- Fixed foot of a floor-mounted robot arm; it carries the turning column. 1,500 a year.
- Datum: floor and vertical axis, x forward.
- Floor: eight M24 anchors on a 940 mm circle, 7.5° either side of the diagonals. On this arm two steel beams stand in for the floor, with M20 bolts through four of the holes, at x = ±286, y = ±373.
- Turning reducer: body 346 mm, reaching 85.5 mm below its flange; flange seat at z = 353; 24 M12 on 372 mm. Its oil must drain.
- Stop block: track 38 mm wide at radius 225, floor at z = 279, ±67° about the front. Its keeper sits at z = 315, with seven M10 at radius 255, 13° apart.
- Cable box behind: face centred at x = −487, z = 118, leaning in 15°; cables pass through it to a loop round the hub.
- Sheet cover with a 10 mm liner: cone of radius 436 at z = 101, leaning in 15°.
- Zero post for the turning axis, behind: M10 thread, 100 mm long, leaning in 15°, its tip at x = −396, z = 309.5.
- Tilting moment 12 kN·m at rest, 19 at peak; 60 kN along the track in a crash.
- Dust and spray.

The base has to pass 19 kN·m from a 372 mm screw circle to anchors on 940 mm without giving. Its weight is low and doesn't move, so stiff ductile iron suits it, sand cast and poured through the hub.

A hub with walls of about 28 mm, thicker round the reducer, stands on a 32 mm floor that leads the moment outward. At peak an anchor sees about 2 × 19 / (8 × 0.47) = 10 kN. On the beams only four M20 bolts hold the base, and the worst one sees 19 / 4 × √(1 / 0.286² + 1 / 0.373²) = 21 kN; in class 8.8 its proof load is 147 kN. Four pads stand 6 mm below the floor's underside, so underneath only they are milled and touch the ground.

The reducer drops into a 346 H7 bore with a lead-in for its O-ring. A sump and a cross hole bring the oil out through the hub's side. A shelf cast on the front of the hub holds the stop's track and the keeper's threads. Behind, a hollow neck 190 mm wide carries the box and lets the cables in. A raised rim takes the cover's screws. Milled faces have 3 mm of stock.

The model, in CadQuery:

```python
"""Base. A1 is the vertical axis, about which the column turns."""

import math
import cadquery as cq

FORE = (1, 0, 0)
AFT = (-1, 0, 0)
LEFT = (0, 1, 0)
UP = (0, 0, 1)
DOWN = (0, 0, -1)
LEAD_IN, LEAD_ANGLE = 0.8, 30  # chamfer at the mouth of the case bore
COARSE = {3: 0.5, 4: 0.7, 5: 0.8, 6: 1, 8: 1.25, 10: 1.5, 12: 1.75, 16: 2, 20: 2.5, 24: 3}
STOCK = 3  # machining allowance on castings
POINT = 118  # drill point


def facing(at, way, along=None):
    """The plane through `at` that looks toward `way`; its x is the base's x, or y if it looks along x."""
    way = cq.Vector(way).normalized()
    x = cq.Vector(along or (LEFT if abs(way.x) > 0.8 else FORE))
    return cq.Plane(cq.Vector(at), x - way * x.dot(way), way)


def spots(at, way, points, along=None):
    return [facing(at, way, along).toWorldCoords(p).toTuple() for p in points]


def polar(r, angle):
    return r * math.cos(math.radians(angle)), r * math.sin(math.radians(angle))


def ring(at, way, d, count, start=None):
    start = 180 / count if start is None else start
    return spots(at, way, [polar(d / 2, start + 360 * k / count) for k in range(count)])


def corners(u, v):
    return [(u, v), (-u, v), (-u, -v), (u, -v)]


def moved(point, way, by):
    return (cq.Vector(point) + cq.Vector(way).normalized() * by).toTuple()


def pitched(angle):
    """The direction in the arm's plane that is raised from forward by this angle."""
    x, z = polar(1, angle)
    return x, 0, z


def tangent(angle):
    return *polar(1, angle + 90), 0


FOOT_R, FOOT_FLAT, FOOT_PAD, BOLT_SEAT_Z, BOLT_R, BOLT_SPREAD = 500, 442, 6, 42, 470, 7.5
FOOT_ANGLES, PIN_ANGLE, PIN_R, RECESS_Z = (45, 135, 225, 315), 5, 480, BOLT_SEAT_Z + 2
BAND_R = 436
BAND_Z0 = 101
BAND_LEAN = 15
LINER_T = 10
BASE_TOP, BASE_FLOOR = 353, 38  # the floor carries the tilting moment from the hub to the feet
BASE_PROFILE = [(0, 243), (183, 243, 15), (192, FOOT_PAD), (FOOT_R, FOOT_PAD), (FOOT_R - 1, 41, 8), (446, 99, 6), (BAND_R - LINER_T, 99), (BAND_R - LINER_T - 7, 125, 3),
                (407, 125, 3), (406, 92, 15), (427, 70, 15), (427, BASE_FLOOR, 15), (218, BASE_FLOOR, 22), (208, BASE_TOP + STOCK), (0, BASE_TOP + STOCK)]
NECK_WIDTH = 190
BOX_AT, BOX_WAY = (-487, 0, 118), pitched(180 - BAND_LEAN)
A1_RANGE = 185
OVERRUN = 2
TRACK_R = 225
TRACK_WIDTH = 38
TRACK_Z = 279
SHELF_R = 266
A1_BUFFER = (30, 100)
TRACK = (TRACK_R - TRACK_WIDTH / 2, TRACK_R + TRACK_WIDTH / 2)
KEEPER = (233, SHELF_R)
A1_LUG_HALF, DOG_HALF, STOP_HALF, KEEPER_HALF, SHELF_HALF = 11, 6, 17, 42, 75  # degrees
KEEPER_Z = 315
KEEPER_SCREWS = [polar(255, a) for a in range(-39, 40, 13)]
A1_BUFFER_ARC = 2 * math.degrees(math.asin((A1_BUFFER[1] + 0.1) / 2 / TRACK_R))
STOP_TRAVEL = A1_RANGE + OVERRUN + A1_LUG_HALF + DOG_HALF - 180
TRACK_HALF = STOP_TRAVEL + STOP_HALF + A1_BUFFER_ARC
DRAIN_ANGLE, DRAIN_R, DRAIN_Z = 150, 150, 255  # A1's oil leaves through the hub
DECK_TOP = 348
A1_FACE = 400
PIN_REACH = 35.5
PIN_GAP = 2
A1_GAUGE_R = 396
ZERO_POST_LENGTH = 100
# A1's reducer
MAIN_FLANGE_Z, MAIN_FLANGE_T, MAIN_BODY_D, MAIN_LENGTH = 22, 25, 346, 130
MAIN_CIRCLE, MAIN_COUNT, MAIN_SCREW = 372, 24, 12
CASE_THREAD = 33  # depth of the threads for the reducer's screws, which go over two diameters into the casting
LOOP_PITCH = 88
BASE_CLAMP_ANGLE = 218
LOOP_R = 296
BASE_CLAMP = (*polar(LOOP_R, BASE_CLAMP_ANGLE), BASE_FLOOR)
BOX_SIZE = (165, 380)
BOX_SCREWS = corners(52, 70)
BAND_SCREWS, BAND_SCREW_Z = (5, 80, 150, 210, 290), 113


def outline(points, radius=0):
    """A polygon; a point's third number, or `radius`, rounds its corner."""
    sketch = cq.Sketch().polygon([p[:2] for p in [*points, points[0]]])
    for p in points:
        if r := p[2] if len(p) > 2 else radius:
            sketch = sketch.reset().vertices(cq.NearestToPointSelector((p[0], p[1], 0))).fillet(r)
    return sketch.reset()


def spin(profile, at=(0, 0, 0), way=UP, seam=None):
    """Revolves a half section (radius, height) about the line through `at`."""
    plane = facing(at, way, seam)
    section = cq.Workplane(cq.Plane(cq.Vector(at), plane.xDir, plane.yDir * -1))
    return section.placeSketch(outline(profile)).revolve(360, (0, 0, 0), (0, 1, 0))


def track(radii, half, z, height, corner, skew=0):
    """A stretch of a ring about A1; `skew` turns its ends from the radius."""
    ends = []
    for r in radii:
        near, aside = polar(TRACK_R, skew)
        (x, y), (dx, dy) = polar(TRACK_R, half), polar(math.sqrt(r**2 - aside**2) - near, half + skew)
        ends.append((x + dx, y + dy))
    (xa, ya), (xb, yb) = ends
    return (
        cq.Workplane("XY", origin=(0, 0, z))
        .moveTo(xa, -ya)
        .threePointArc((radii[0], 0), (xa, ya))
        .lineTo(xb, yb)
        .threePointArc((radii[1], 0), (xb, -yb))
        .close()
        .extrude(height)
        .edges("|Z")
        .fillet(corner)
    )


def holes(points, way, d, depth, kind="drill", pitch=None):
    """What a pattern of holes takes away."""
    r, cone = d / 2, 1 / math.tan(math.radians(POINT / 2))
    profile = [(0, 0.5), (r, 0.5), (r, -depth)]
    if kind == "tap":
        # diameter and depth of the hole under a thread
        pitch = pitch or COARSE[d]
        core, end = round(d - pitch + 0.01, 1), depth + 3 * pitch
        profile += [(core / 2, -depth), (core / 2, -end), (0, -end - cone * core / 2)]
    else:
        profile += [(0, -depth - (0 if kind == "flat" else cone * r))]
    tool = spin(profile).val()
    return cq.Workplane("XY").newObject([tool.moved(cq.Location(facing(p, way))) for p in points])


POST_WAY = pitched(90 - BAND_LEAN)
ZERO_POST = moved((-A1_GAUGE_R, 0, DECK_TOP - 1 - PIN_REACH - PIN_GAP), POST_WAY, -ZERO_POST_LENGTH), POST_WAY


def base_body():
    base = spin(BASE_PROFILE, seam=AFT)
    for s in (1, -1):  # flats on both sides
        base = base.cut(
            cq.Workplane("YZ", origin=(-300, 0, 0))
            .polyline([(s * (FOOT_FLAT + 3), -5), (s * FOOT_FLAT, 110), (s * 520, 110), (s * 520, -5)])
            .close()
            .extrude(600)
        )

    # four feet
    pads = (
        cq.Sketch()
        .push([cq.Location((*polar(450, a), 0), (0, 0, 1), a) for a in FOOT_ANGLES])
        .rect(130, 200)
        .reset()
        .vertices()
        .fillet(20)
        .reset()
        .circle(FOOT_R - 1, mode="i")
    )
    base = base.union(
        cq.Workplane("XY")
        .placeSketch(pads)
        .extrude(FOOT_PAD, taper=5)
        .rotate((0, 0, 0), (1, 0, 0), 180)
        .translate((0, 0, FOOT_PAD))
    )

    # recessed bolt seats
    recesses = [
        outline([polar(520, a + 11.5), (*polar(449, a + 11), 22), (*polar(449, a - 11), 22), polar(520, a - 11.5)])
        for a in FOOT_ANGLES
    ]
    base = base.cut(cq.Workplane("XY", origin=(0, 0, RECESS_Z)).placeSketch(*recesses).extrude(57, taper=-1.5))
    base = base.cut(
        cq.Workplane("XY", origin=(PIN_R + 25, 0, RECESS_Z))
        .slot2D(124, 70)
        .extrude(57, taper=-1.5)
        .rotate((0, 0, 0), (0, 0, 1), PIN_ANGLE)
    )

    # cable neck behind
    top, low = (facing(BOX_AT, BOX_WAY, UP).toWorldCoords((u, 0, STOCK)) for u in (88, -80))
    neck = [(-415, 15), (-396, top.z, 8), (top.x, top.z, 5), (low.x, low.z), (low.x + 20, 15)]
    base = base.union(cq.Workplane("XZ", origin=(0, NECK_WIDTH / 2, 0)).placeSketch(outline(neck)).extrude(NECK_WIDTH))
    base = base.union(spin([(0, -16), (14, -16), (11, 0), (0, 0)], *ZERO_POST))

    # shelf for the A1 stop's track
    shelf = [(200, TRACK_Z - 44), (SHELF_R, TRACK_Z - 14, 12), (SHELF_R, KEEPER_Z + STOCK), (200, KEEPER_Z + STOCK)]
    return base.union(
        cq.Workplane("XZ")
        .placeSketch(outline(shelf))
        .revolve(2 * SHELF_HALF, (0, 0, 0), (0, 1, 0))
        .rotate((0, 0, 0), (0, 0, 1), -SHELF_HALF)
    )


def band_point(angle, out=0):
    """A screw's place on the band's inner face, and the way outward, square to that face."""
    r, (flat, rise) = BAND_R - (BAND_SCREW_Z - BAND_Z0) * math.tan(math.radians(BAND_LEAN)), polar(1, BAND_LEAN)
    way = (*polar(flat, angle), rise)
    return moved((*polar(r, angle), BAND_SCREW_Z), way, out), way


def base_room():
    def window(length, width, radius, start, depth):
        plane = facing(moved(BOX_AT, BOX_WAY, start), BOX_WAY, UP)
        return cq.Workplane(plane).placeSketch(outline(corners(length / 2, width / 2), radius)).extrude(-depth)

    inner = facing(moved(BOX_AT, BOX_WAY, -30), BOX_WAY, UP)
    return (
        window(124, 104, 20, 20, 140)
        .union(window(70, 156, 20, 20, 140))
        .union(cq.Workplane(inner).placeSketch(outline([(70, 78), (-66, 78), (-66, -78), (70, -78)], 15)).extrude(-90))
    )


A1_DRAIN = (*polar(211, DRAIN_ANGLE), DRAIN_Z), (*polar(1, DRAIN_ANGLE), 0)
FOOT_BOLTS = [(*polar(BOLT_R, a + s * BOLT_SPREAD), BOLT_SEAT_Z) for a in FOOT_ANGLES for s in (1, -1)]

base = base_body().cut(base_room())

# face, bore and tapped ring for the case of A1's reducer
case_z = A1_FACE - MAIN_FLANGE_Z - MAIN_FLANGE_T
bore_z = A1_FACE - MAIN_LENGTH - 3
bore_r, bore_depth = MAIN_BODY_D / 2, case_z - bore_z
lead = LEAD_IN / math.tan(math.radians(LEAD_ANGLE))
base = (
    base.cut(cq.Workplane("XY", origin=(0, 0, case_z)).circle(426 / 2).extrude(STOCK + 1))
    .cut(spin([(0, 0), (bore_r, 0), (bore_r, bore_depth - lead), (bore_r + LEAD_IN, bore_depth), (0, bore_depth)], (0, 0, bore_z)))
    .cut(holes(ring((0, 0, case_z), UP, MAIN_CIRCLE, MAIN_COUNT), UP, MAIN_SCREW, CASE_THREAD, "tap"))
)

# keeper screws and zero post
base = base.cut(holes([(*p, KEEPER_Z) for p in KEEPER_SCREWS], UP, 10, 23, "tap"))
base = base.cut(holes([ZERO_POST[0]], POST_WAY, 10, 18, "tap"))

# oil drain, oil way, sump and floor drains
base = (
    base.cut(holes([A1_DRAIN[0]], A1_DRAIN[1], 12, 13, "tap", 1.5))
    .cut(holes([A1_DRAIN[0]], A1_DRAIN[1], 8, 64))
    .cut(holes([(*polar(DRAIN_R, DRAIN_ANGLE), bore_z)], UP, 10, 11))
    .cut(holes(ring((0, 0, FOOT_PAD), DOWN, 770, 4, 0), DOWN, 10, BASE_FLOOR))
)

# box face
base = base.cut(cq.Workplane(facing(BOX_AT, BOX_WAY, UP)).rect(BOX_SIZE[0] + 25, BOX_SIZE[1] + 10).extrude(14))

# bolt seats, foundation bolts M24, jacking threads and locating pin
base = (
    base.cut(holes([moved(p, UP, 3) for p in FOOT_BOLTS], UP, 46, 3, "flat"))
    .cut(holes([moved(p, DOWN, BOLT_SEAT_Z) for p in FOOT_BOLTS], DOWN, 26, RECESS_Z + 1, "flat"))
    .cut(holes([(*polar(BOLT_R, a), RECESS_Z) for a in FOOT_ANGLES], UP, 24, 51, "tap"))
    .cut(holes([(*polar(PIN_R, PIN_ANGLE), RECESS_Z)], UP, 20, 40, "ream"))
)

# box screws, loop clamp and band screws
clamp_spots = spots(BASE_CLAMP, UP, [(0, LOOP_PITCH / 2), (0, -LOOP_PITCH / 2)], tangent(BASE_CLAMP_ANGLE))
base = base.cut(holes(spots(BOX_AT, BOX_WAY, BOX_SCREWS, UP), BOX_WAY, 8, 20, "tap"))
base = base.cut(holes(clamp_spots, UP, 6, 23, "tap"))
for a in BAND_SCREWS:
    point, way = band_point(a, -LINER_T)
    base = base.cut(holes([point], way, 6, 21, "tap"))

# stop track and keeper seat
base = base.cut(track(TRACK, TRACK_HALF, TRACK_Z, BASE_TOP - TRACK_Z, 10, -A1_BUFFER_ARC / 2))
base = base.cut(track((KEEPER[0] + 3, SHELF_R + 8), KEEPER_HALF + 3, KEEPER_Z, STOCK, 10))

result = base
```
